A servo's second reduction wheel has to turn round a fixed boss that stands in its way. Heights are from the underside of its teeth, distances from its axis.

- Driven by a 12-tooth steel pinion, module 0.3, 25 degrees, no shift, 9.0 mm away, toothed from -0.3 to 1.25 mm. Tooth force 15 N at stall.
- Carries a steel pinion whose stub teeth, 3.58 mm across, lie from 3.3 to 5.1 mm; passes 0.10 N m to it.
- Fixed boss: 6.6 mm across, 0.5 mm off the axis, top at 3.25 mm.
- Another wheel turns below, its top at -0.3 mm.
- A 6.0 mm pinion turns 9.0 mm away, from 1.3 mm up; its wheel lies above 5.6 mm.
- Greased, 990 rpm; 500,000 a year.

The boss fills the middle and the pinion sits above it, so the wheel becomes a hat: teeth on the brim, pinion in the crown.

The brim has 48 teeth and is 1.0 mm thick, which leaves 0.3 mm to the wheel below and 0.3 mm to the pinion passing above. At 15 N the tooth roots see about 100 MPa, so free-cutting brass is strong enough and quick to turn and hob.

An 8.5 mm hollow clears the offset boss by 0.45 mm. Outside, the hat is 11.2 mm across and passes the neighbouring pinion with 0.4 mm to spare; the wall between is 1.35 mm. The crown is 1.8 mm thick, the full length of the stub teeth, which bite into its plain 3.5 mm bore. Its underside runs 0.05 mm above the boss, which carries the gear's weight. A small chamfer at the top of the bore starts the press.

The model, in CadQuery:

```python
"""Second wheel."""

import math
import cadquery as cq

STAGES = [(0.25, 12, 64, 0.3, 20), (0.3, 12, 48, 0, 25), (0.3, 12, 48, 0, 25), (0.4, 13, 42, 0, 25)]
BACKLASH = 0.035  # off each gear; it allows for moulded centres 0.05 off
BREAK = 0.15
SMALL_SEAT = 3.5
BRIM_T = 1.0
HAT_H = 5.1
CROWN_D = 11.2
HOLLOW_D = 8.5
CROWN_T = 1.8


def wheel(stage):
    """Module, teeth, shift and pressure angle of a stage's wheel."""
    module, _, teeth, shift, angle = STAGES[stage - 1]
    return module, teeth, -shift, angle


def tip_d(module, teeth, shift, _angle):
    return module * (teeth + 2 + 2 * shift)


def gear_outline(z, module, teeth, shift, angle):
    """Involute teeth, 2.25 modules deep, with a tooth on +x."""
    alpha = math.radians(angle)
    pitch, tip = module * teeth / 2, tip_d(module, teeth, shift, angle) / 2
    base, root = pitch * math.cos(alpha), tip - 2.25 * module
    thickness = module * (math.pi / 2 + 2 * shift * math.tan(alpha)) - BACKLASH
    foot = max(base, root)
    middle = (foot + tip) / 2

    def flank(r, side, tooth):
        roll = math.acos(min(base / r, 1))
        half = thickness / (2 * pitch) + math.tan(alpha) - alpha - math.tan(roll) + roll
        turn = 2 * math.pi * tooth / teeth + side * half
        return r * math.cos(turn), r * math.sin(turn)

    outline = cq.Workplane("XY", origin=(0, 0, z)).moveTo(*flank(root, -1, 0))
    for k in range(teeth):
        if root < foot:
            outline = outline.lineTo(*flank(foot, -1, k))
        turn = 2 * math.pi * k / teeth
        crest = (tip * math.cos(turn), tip * math.sin(turn))
        outline = (
            outline.threePointArc(flank(middle, -1, k), flank(tip, -1, k))
            .threePointArc(crest, flank(tip, 1, k))
            .threePointArc(flank(middle, 1, k), flank(foot, 1, k))
        )
        if root < foot:
            outline = outline.lineTo(*flank(root, 1, k))
        if k < teeth - 1:
            outline = outline.lineTo(*flank(root, -1, k + 1))
    return outline.close()


crown = (
    cq.Workplane("XY")
    .circle(CROWN_D / 2)
    .extrude(HAT_H)
    .faces(">Z")
    .edges()
    .chamfer(2 * BREAK)
)

gear = (
    gear_outline(0, *wheel(2))
    .extrude(BRIM_T)
    .union(crown)
    .cut(cq.Workplane("XY").circle(HOLLOW_D / 2).extrude(HAT_H - CROWN_T))
    .cut(cq.Workplane("XY").circle(SMALL_SEAT / 2).extrude(HAT_H))
    .faces(">Z")
    .edges(cq.selectors.RadiusNthSelector(0))
    .chamfer(0.1)
)

result = gear
```
